The mower backs into its dock, and this panel is the face that it presents. It also ties the two halves of the ASA skirt together, which meet on its vertical centre line.

Seen from outside, the origin is the middle of the skirt's window, on the wall's outer face. The wall is 2.8 mm thick. The window measures about 46 x 68 mm at the inner face and widens outward by 8 degrees.

The panel carries:
- two brass contacts at (±10.5, -4), each a plate 17 x 8 x 1 mm with two legs, 6 x 1 mm in section and 12 mm apart, that run back through the panel;
- a key switch, 9 x 19 mm, at (-13, 19);
- a service socket that needs an opening of 17 x 18 mm at (8, 19);
- an infrared receiver, 35 x 11 mm, at (0, -23).

Spring fingers press on the contacts at every docking. Sun, rain and hose water reach the panel. 60,000 a year.

Sun and the joint to the skirt settle the material: ASA, which weathers well and can be welded to a skirt of the same plastic. The panel is injection moulded round the two contacts, so their legs are held and closed in without screws.

A raised field of 45.6 x 67.6 mm fills the window from inside. Its face lies 1.2 mm below the skirt's surface, so the 1 mm contact plates end 0.2 mm below it. Behind the field a 2 mm flange of 48 x 75 mm bears on the wall's inner face. It overlaps by 1 mm at the sides and about 3.5 mm above and below, where it bridges the joint between the skirt halves.

The panel is 3.6 mm thick in all. Its three openings widen outward by 0.6 degrees for draft, and about 7.8 mm of material stands between key and socket.

At their narrow inner end, the openings for the key switch and the receiver measure 9.3 x 19.3 and 35.3 x 11.3 mm, 0.3 mm more each way than the units. Without that play, a unit or a moulding that is a tenth out of size jams. The glue that holds the units also fills the gap round them.

CAD program (CadQuery, mm):

```python
"""Tail panel."""

import cadquery as cq

SKIN = 2.8
PANEL_W = 46
PANEL_H = 68


def prism(width, length, radius, z0, z1, draft=1.0, at=(0, 0)):
    """The outline at z0, drawn out to z1 and narrowing on the way."""
    outline = cq.Sketch().rect(width, length).vertices().fillet(radius)
    return cq.Workplane("XY", origin=(*at, z0)).placeSketch(outline).extrude(z1 - z0, taper=draft)


KEY_AT, SERVICE_AT, DOCK_EYE_AT = (-13, 19), (8, 19), (0, -23)
CONTACTS, CONTACT, CONTACT_LEG, PANEL_FACE = [(-10.5, -4), (10.5, -4)], (17, 13, 1), (6, 9), -1.2
CONTACT_PLATE = 8


def make_charging_contact():
    (width, height, t), (leg, reach) = CONTACT, CONTACT_LEG

    def channel(d):
        return (
            cq.Workplane("XY", origin=(0, 0, -reach - d))
            .box(leg, height - 2 * d, reach + 2 * t, centered=(True, True, False))
            .edges("|X and >Z")
            .fillet(2 * t - d)
        )

    plate = cq.Workplane("XY", origin=(0, 0, t)).rect(width, CONTACT_PLATE).extrude(t)
    return channel(0).cut(channel(t)).union(plate)


panel = prism(PANEL_W + 2, PANEL_H + 7, 3, -SKIN, -SKIN - 2, 2).union(
    prism(PANEL_W - 0.4, PANEL_H - 0.4, 2.8, -SKIN, PANEL_FACE, 2)
)

windows = [(9.3, 19.3, 1.5, KEY_AT), (17, 18, 2, SERVICE_AT), (35.3, 11.3, 2, DOCK_EYE_AT)]  # key switch and receiver have 0.3 mm of play
for width, length, radius, at in windows:
    panel = panel.cut(prism(width, length, radius, -SKIN - 2, 0, -0.6, at))

for x, y in CONTACTS:
    panel = panel.cut(make_charging_contact().translate((x, y, PANEL_FACE - CONTACT[2])))

result = panel
```
